At the outer joints of a prosthetic finger, a hardened steel axle of 4.02 mm turns in two aluminium cheeks, each 1.5 mm thick with a 5.5 mm hole. Design the bearing for one end of that axle. The axle's end stands 0.3 mm outside the cheek, and must be kept from wandering out. Room outside the cheek is 1.5 mm at most, with skin and clothing rubbing past, and the cheek's flat is 9 mm across. A hanging load puts about 1.3 kN on each end for a short time. In use the joint swings about 70°, 300,000 times, in rain and soapy water. The maker needs 1,800 a year.

A closed bush does two jobs: it carries the axle and shuts it in, so the axle needs no clips.

Its shank is 5.53 mm across, 0.03 mm tight in the cheek, and 1.5 mm long, the cheek's full thickness. The bore is 4.065 mm. Pressing the cap in closes it by about half the interference, which leaves 0.03 mm of running play. The bearing stress is 1,300 / (4.05 × 1.5) = 214 MPa, which phosphor bronze takes for a short load; a plastic bush would not.

The bore goes on 0.4 mm past the cheek's face, so the axle's end has 0.1 mm to spare. Above it lies a lid 0.6 mm thick in the middle. A flange of 8.5 mm stops the cap at the right depth, and its top is domed from a 0.4 mm rim to 1 mm. A sharp corner on the rim, 0.4 mm above the cheek, could catch cloth and scratch skin, so it is rounded by 0.3 mm; only the lowest 0.17 mm of the rim stands upright. At 1,800 a year it pays that the cap is turned and bored from bar in one holding.

The part in build123d (millimetres):

```python
"""Joint cap."""

from functools import cache
from build123d import *

SIDE_PLAY = 0.1
AXLE = 4
TIGHT, RUNNING, LEAD_IN = 0.02, 0.03, 0.3  # ground pins are TIGHT over size
BUSH_TIGHT = 0.03
CAP_D, CAP_THICK, CAP_RIM, CAP_SEAT, CAP_LID = 8.5, 1, 0.4, 5.5, 0.6
CAP_ROUND = 0.3  # on the rim, where skin and clothing rub past
MAIN_HALF = 5.8
JOINT_HALF = 7.4


def bore(place, diameter, depth, start=0):
    """A cylinder for cutting a hole, from start to depth below a place."""
    return Solid.make_cylinder(diameter / 2, depth - start, Plane(place).offset(-depth))


CAP_SHANK, CAP_BORE = JOINT_HALF - MAIN_HALF - SIDE_PLAY, AXLE + TIGHT + RUNNING + BUSH_TIGHT / 2


@cache
def make_joint_cap():
    """A domed, closed bronze bush in which the axle's end runs. The cheek's outer face is at Z = 0."""
    with BuildPart() as cap:
        with BuildSketch(Plane.XZ) as side:
            with BuildLine():
                flange = Polyline((0, CAP_THICK), (0, 0), (CAP_D / 2, 0), (CAP_D / 2, CAP_RIM))
                TangentArc(flange @ 0, flange @ 1, tangent=(1, 0))
            make_face()
            fillet(side.vertices().sort_by_distance(flange @ 1)[0], CAP_ROUND)
        revolve()
        Cylinder((CAP_SEAT + BUSH_TIGHT) / 2, CAP_SHANK, align=(Align.CENTER, Align.CENTER, Align.MAX))
        chamfer(cap.edges().sort_by(Axis.Z)[0], LEAD_IN)
        add(bore(Pos(Z=CAP_THICK - CAP_LID), CAP_BORE, 3), mode=Mode.SUBTRACT)
    return cap.part


result = make_joint_cap()
```
